The centre body of a 1 inch ball valve is clamped between two end caps in the pipe. Datum: pipe axis x, stem axis z, in mm.
- Holds a 41 ball and two seats, 44.4 outside.
- Each end takes a 45 × 47.9 × 1.5 gasket, outer face at x 17, and a 47.9 cap spigot. Caps stop at x 18.5.
- Four M8 tie bolts pass at y, z ±23. With three out, the body swings aside on the fourth.
- Stem, fitted from inside: 22 collar and washer up to z 24; 16 shaft, O-ring at z 26 to 28; 20 packing from z 29.5; 24 disc springs from z 41.8. Any weep drains outside.
- Drive face at z 50: ISO 5211 F04, M5 studs on 42, 10 washers underneath. Also drilled for F05, M6 on 50.
- 63 bar, 95 on test; salty water.
- 4,000 a year.

Salty water decides for 316. Investment casting brings neck, pad and lug in one piece, and the sealing faces and bores are then machined.

Round the ball the wall is 2.75 mm, which at test pressure gives 9.5 × 22.25 / 2.75 = 77 MPa of hoop stress. The 48 mm recess for gasket and spigot would thin the ends too far, so they stand 1.3 mm proud of the waist and keep a 2.3 mm rim.

The stem bore narrows upward to a shoulder at z = 24. Pressure pushes the collar against it, so the stem cannot blow out. A short cone leads the O-ring in.

Where the well opens to 25 mm for the disc springs, a 27 mm neck would leave 1 mm of wall. It therefore steps out to 31 mm, which still clears the stud washers by 0.5 mm. A slot at the well's floor lets a weep out.

The 4 mm lug has a 9 mm hole for one tie bolt. The other three pass outside the body.

CAD program (OpenSCAD, mm):

```openscad
// Valve body.

$fn = 144;

LEAD_IN = 1;
LEAD_ANGLE = 30;
BODY_X = 18.5;
BAND_X = 12.5;
BAND_R = 26.3;
WAIST_R = 25;
TIE = 23;
TIE_HOLE = 9;
PANEL = [20.5, 51, 15];
LUG_T = 4;
LUG_R = 8.5;
NECK_D = 27;
STEP_D = 31;
STEP_Z = 35;
PAD = 54;
PAD_T = 7;
PAD_Z = 50;
PAD_NOTCH = [18, 2];
DRAIN_TOP = 44.8;
F04 = 42;
F05 = 50;
RECESS_D = 30;
CAVITY_D = 44.5;
SPIGOT_D = 48;
SPIGOT_X = 17;
GASKET_T = 1.5;
STEM_D = 16;
COLLAR_D = 22;
THRUST_Z = 23;
THRUST_T = 1;
PACK_D = 20;
PACK_Z = 29.5;
DISC_D = 24;
WELL_Z = 40.5;
WELLS = [[RECESS_D, 46], [DISC_D + 1, WELL_Z], [PACK_D, PACK_Z]];  // diameter and floor of the steps in the neck
LUG_AT = [-TIE, TIE];  // y, z
EPS = 0.01;

function polar(r, angle, at = [0, 0]) = at + r * [cos(angle), sin(angle)];

function unit(v) = v / norm(v);

// The arc of radius r that rounds corner p between its neighbours a and b
function fillet(a, p, b, r, steps = 12) =
    let (
        u = unit(a - p),
        v = unit(b - p),
        half = acos(u * v) / 2,
        inward = unit(u + v),
        along = unit(v - u),
        centre = p + inward * r / sin(half)
    )
    [for (i = [0 : steps])
        let (s = (90 - half) * (2 * i / steps - 1))
        centre + r * (along * sin(s) - inward * cos(s))];

// A cylinder along z
module rod(d, z0, z1) {
    translate([0, 0, z0]) cylinder(d = d, h = z1 - z0);
}

// The cone at the lower mouth, at z, of a bore that takes an O-ring
module lead_in(d, z, length) {
    translate([0, 0, z])
        cylinder(r1 = d / 2 + length * tan(LEAD_ANGLE), r2 = d / 2, h = length);
}

module barrel() {
    rotate([0, 90, 0]) rotate_extrude()
        polygon([
            [0, -BODY_X], [BAND_R, -BODY_X], [BAND_R, -BAND_X], [WAIST_R, -BAND_X + 1.5],
            [WAIST_R, BAND_X - 1.5], [BAND_R, BAND_X], [BAND_R, BODY_X], [0, BODY_X]
        ]);
}

module neck() {
    p = [
        [0, 12], [NECK_D / 2 + 2, 12], [NECK_D / 2 + 1.5, WAIST_R - 1],
        [NECK_D / 2, BAND_R + 2], [NECK_D / 2, STEP_Z - 2], [STEP_D / 2, STEP_Z],
        [STEP_D / 2, PAD_Z - PAD_T + EPS], [0, PAD_Z - PAD_T + EPS]
    ];
    rotate_extrude()
        polygon(concat(
            [p[0], p[1]],
            fillet(p[1], p[2], p[3], 5),
            fillet(p[2], p[3], p[4], 5),
            fillet(p[3], p[4], p[5], 2),
            fillet(p[4], p[5], p[6], 1),
            [p[6], p[7]]
        ));
}

// The lug keeps the body on one tie bolt
module lug() {
    rotate([90, 0, 90]) linear_extrude(LUG_T, center = true) {
        translate(LUG_AT) circle(LUG_R);
        polygon([
            [0, 0], [0, TIE + LUG_R], polar(LUG_R, 90, LUG_AT),
            polar(LUG_R, 225, LUG_AT), [-12, 0]
        ]);
    }
}

module pad() {
    translate([0, 0, PAD_Z - PAD_T]) linear_extrude(PAD_T)
        difference() {
            offset(r = 2.5) square(PAD - 5, center = true);
            for (y = [-PAD / 2, PAD / 2])
                translate([0, y]) square([PAD_NOTCH[0], 2 * PAD_NOTCH[1]], center = true);
            for (hole = [[F04, 6], [F05, 7]], a = [45 : 90 : 315])
                translate(polar(hole[0] / 2, a)) circle(d = hole[1]);
        }
}

module body_form() {
    difference() {
        union() {
            barrel();
            cube(PANEL, center = true);  // marking panels
            neck();
            lug();
            pad();
        }
        // drains the stem's well from its floor
        drain_y = PAD - PACK_D - 0.6;
        translate([-4 - 5 / 2, -PAD / 2 - drain_y / 2, WELL_Z])
            cube([5, drain_y, DRAIN_TOP - WELL_Z]);
    }
}

difference() {
    body_form();

    rotate([90, 0, 90]) linear_extrude(2 * BODY_X, center = true) {
        circle(d = CAVITY_D);
        translate(LUG_AT) circle(d = TIE_HOLE);
    }
    for (side = [-1, 1])
        rotate([0, side * 90, 0])
            translate([0, 0, SPIGOT_X - GASKET_T]) cylinder(d = SPIGOT_D, h = BODY_X);

    rod(COLLAR_D + 0.4, 0, THRUST_Z + THRUST_T);
    rod(STEM_D + 0.1, 0, PAD_Z + EPS);
    for (well = WELLS)
        rod(well[0], well[1], PAD_Z + EPS);
    lead_in(STEM_D + 0.1, THRUST_Z + THRUST_T, LEAD_IN);
}
```
